A transformer's laminated core is gripped between two steel channels. If they touch the laminations, currents can circulate through the frame. This part lies between the core's face and one channel.

Datum: the middle of the core's length, at the channel's lower edge.

- Channel back: 177.8 mm high, reaching 690 mm to each side.
- Core: reaches 553 mm to each side.
- Two M20 studs cross the gap 575 mm to each side, at 88.9 mm height. The part is to hang on them during assembly.
- Up to 5 mm of thickness can be given away between core and channel.
- Test voltage between core and frame: 2 kV.
- Clamped for life in oil at up to 100 °C. Nothing conducting may be left on its edges.
- Quantity: 600 a year.

Pressboard soaks up oil, insulates well and stands steady pressure. I die-cut it, because a laser would leave a charred edge lying against the laminations.

The board is 3 mm thick. At 2 kV that is only 0.7 kV/mm, so thickness is a matter of handling and wear rather than voltage.

Its height is the channel's, 177.8 mm, so no steel faces the core uncovered. The length is 1,200 mm. That covers the core with 47 mm to spare at each end and leaves about 15 mm of board outside each stud hole, enough to hang by. The remaining length of the channel faces no core and needs no cover.

The holes are 20.5 mm, close on the M20 studs, so the board hangs within 0.3 mm of its place on them before it is clamped.

CAD program (CadQuery, mm):

```python
"""Lower yoke board."""

import cadquery as cq

BOARD = 3  # pressboard between core and frame
LOW_CLAMP_H = 177.8
YOKE_STUD_X = 575
YOKE_BOARD_L, YOKE_BOARD_HOLE = 1200, 20.5
height = LOW_CLAMP_H

result = (
    cq.Workplane("XZ", origin=(0, 0, height / 2))
    .rect(YOKE_BOARD_L, height)
    .pushPoints([(-YOKE_STUD_X, 0), (YOKE_STUD_X, 0)])
    .circle(YOKE_BOARD_HOLE / 2)
    .extrude(BOARD / 2, both=True)
)
```
